Half of a pedal exerciser's crank bearing is wanted: the half that the crank is pressed into when the user tightens the brake. The crank is a chromed 12.7 mm rod with bends at both ends, so nothing long can be slid over it; round it lies a steel sleeve, 44 mm long with a bore of 32.1 mm within 0.15 and a 3 mm wall, which has a 7 mm hole at mid-length, and collars on the rod stand 47.4 mm apart. The part takes 1,050 N of clamping plus the foot's load, must not turn under 1.7 N m of friction or slide out, runs dry at up to 60 rpm and about 120 C in dry or humid rooms, must leave room for wear towards the opposite half, and is needed 100,000 times a year.

Dry running against chrome at 120 C points to a heat-stabilised PA6, moulded with a straight pull. The half shape lets it go in beside the rod.

Its length is 46.5 mm. Nylon grows by about 1.6% with damp and heat, here 0.75 mm, and the collars leave 0.9 mm. The outer radius of 15.7 mm is 0.35 mm under the sleeve's, more than the bore's tolerance takes.

A 3 mm liner follows the rod, and five 3 mm ribs carry it to the sleeve, so there is no thick lump to sink. The groove is slightly wider than the rod and bears at its crown, with relief at the lips. The lips stop 1.25 mm short of the rod's middle, which leaves room for wear.

A peg, 6.7 mm thick where it leaves the shell and cored along its middle, stands 2.5 mm proud and drops into the sleeve's hole. It takes both the torque and the side thrust. Flats at the lips keep the gate's mark off the sleeve.

The model, in CadQuery:

```python
"""Bearing shell."""

import math
import cadquery as cq

SLEEVE_D = 38.1
SLEEVE_WALL = 3
PEG_HOLE = 7
PEG_H = 2.5
ROD_D = 12.7
SHELL_L = 46.5
SHELL_GAP = 2.5
SHELL_PLAY = 0.35
SHELL_RIB = 3
SHELL_R, LINER_R = SLEEVE_D / 2 - SLEEVE_WALL - SHELL_PLAY, ROD_D / 2 + SHELL_RIB


def shell_groove():
    """It bears at its crown and is relieved at its lips."""
    return cq.Workplane("XZ").center(0, -0.1).circle(ROD_D / 2 + 0.1).extrude(SHELL_L / 2, both=True)


def shell_body():
    # flats at the lips keep the gate's mark off the sleeve
    flats = (
        cq.Workplane("XY")
        .workplane(offset=SHELL_GAP / 2)
        .rect(2 * SHELL_R - 1.6, SHELL_L)
        .extrude(SHELL_R, taper=0.6)
    )
    # cored between five ribs
    cores = (
        cq.Workplane("XY")
        .workplane(offset=SHELL_GAP / 2 + SHELL_RIB)
        .rarray(1, (SHELL_L - SHELL_RIB) / 4 - 0.05, 1, 4)
        .rect(SLEEVE_D, (SHELL_L - SHELL_RIB) / 4 - SHELL_RIB - 0.25)
        .extrude(SHELL_R, taper=-0.6)
    )
    half_chord = math.sqrt(LINER_R**2 - (SHELL_GAP / 2) ** 2)
    liner = (
        cq.Workplane("XZ")
        .moveTo(-half_chord, SHELL_GAP / 2)
        .threePointArc((0, LINER_R), (half_chord, SHELL_GAP / 2))
        .close()
        .extrude(SHELL_L / 2 - 1, both=True)
    )
    return (
        cq.Workplane("XZ")
        .circle(SHELL_R)
        .extrude(SHELL_L / 2, both=True)
        .intersect(flats)
        .cut(cores)
        .union(liner)
    )


peg = (
    cq.Workplane("XY")
    .workplane(offset=ROD_D / 2)
    .circle(PEG_HOLE / 2 - 0.05)
    .extrude(SHELL_R + PEG_H - ROD_D / 2, taper=0.6)
)
peg_bore = cq.Workplane("XY").workplane(offset=LINER_R).circle(1.2).extrude(SHELL_R, taper=-1)

result = shell_body().union(peg).cut(peg_bore).cut(shell_groove())
```
